Please design the fixed electrode's carrier for a capacitive pressure cell. Its underside is z = 0; angles run from +x.

- **Diaphragm:** alumina, 38 mm across, flat at x = −18.5 mm, gold on top. It lies 0.03 mm below, on a glass ring 30 to 38 mm across.
- **Gold films underneath:** a 7 mm centre electrode with a track toward 225°, a ring 28 mm across, and an earthed guard round them, out to 32 mm diameter.
- **Pins:** four, 0.8 mm, brazed in on a 34 mm circle at 45°, 135°, 225° and 315°.
- **Getter:** a 4 × 1.5 mm pill on a spring 3.8 mm across, pressed to a height of 2.3 mm, at (9, 0), loaded from above under an 8 mm lid on 0.1 mm of sealing glass. It must reach the gap.
- **Above:** a circuit board at z = 9.5 mm; a thermistor 3.5 mm high stands on the plate.

The gap is a sealed vacuum with room pressure above, and weather must hardly move the electrode. The glass fuses at 630 °C. Yearly need: 4,000.

Weather is the hard part: room pressure pushes on this plate, and any bending looks like a signal. Stiffness grows with the cube of thickness, so I take 5 mm; 3 mm would bend 4.6 times as far. Alumina, pressed, fired and lapped, matches the diaphragm.

The guard would load the diaphragm with capacitance across 0.03 mm. A relief 0.3 mm deep, between 9 and 26 mm diameter, makes that distance eleven times larger and adds volume to the vacuum. The centre land and a 2 mm bridge at 225° stay level for electrode and track. The relief's 45° flanks let the guard film run down without a break.

The 0.9 mm pin holes lie in the rim, outside the free 30 mm. The getter pocket is 4.5 mm across and 3.7 mm deep, with a 1 mm vent into the relief; 1 mm of floor remains. Under the lid, pill and spring stand 0.1 mm proud, the thickness of the lid's glass.

The part in CadQuery (millimetres):

```python
"""Upper plate. Land, bridge and rim are lapped level. They carry the centre electrode, its track and the reference ring, set in a grounded guard film."""

import math

import cadquery as cq

EDGE = 0.3  # chamfer round the upper face
CELL_D = 38
CELL_FLAT = 0.5
UPPER_T, UPPER_RELIEF, RELIEF_D, LAND_D, BRIDGE_W = 5, 0.3, 26, 9, 2
PIN_HOLE = 0.9
PIN_CIRCLE = 34
PIN_ANGLES = {"EXCITE": 45, "GND": 135, "SENSE": 225, "REFERENCE": 315}  # diaphragm, guard, centre, ring
PINS = {
    net: (PIN_CIRCLE / 2 * math.cos(math.radians(angle)), PIN_CIRCLE / 2 * math.sin(math.radians(angle)))
    for net, angle in PIN_ANGLES.items()
}
GETTER_AT = (9, 0)
POCKET_D, POCKET_DEPTH, POCKET_VENT = 4.5, 3.7, 1


def cell_blank(thickness):
    flat = cq.Workplane("XY").box(CELL_D, 2 * CELL_D, 2 * thickness).translate((CELL_FLAT, 0, 0))
    return cq.Workplane("XY").circle(CELL_D / 2).extrude(thickness).intersect(flat)


plate = cell_blank(UPPER_T).faces(">Z").edges().chamfer(EDGE)

# reference vacuum; the guard film runs down its flanks
land = cq.Workplane("XY").circle(LAND_D / 2).extrude(UPPER_RELIEF, taper=-45)
bridge = (
    cq.Workplane("YZ")
    .polyline([
        (-BRIDGE_W / 2, 0),
        (BRIDGE_W / 2, 0),
        (BRIDGE_W / 2 + UPPER_RELIEF, UPPER_RELIEF),
        (-BRIDGE_W / 2 - UPPER_RELIEF, UPPER_RELIEF),
    ])
    .close()
    .extrude(RELIEF_D)
    .rotate((0, 0, 0), (0, 0, 1), PIN_ANGLES["SENSE"])
)
relief = cq.Workplane("XY").circle(RELIEF_D / 2).extrude(UPPER_RELIEF, taper=45).cut(land).cut(bridge)
plate = plate.cut(relief)

top = cq.Workplane("XY", origin=(0, 0, UPPER_T))
plate = plate.copyWorkplane(top).pushPoints(list(PINS.values())).hole(PIN_HOLE)
plate = plate.copyWorkplane(top).pushPoints([GETTER_AT]).cboreHole(POCKET_VENT, POCKET_D, POCKET_DEPTH)

result = plate
```
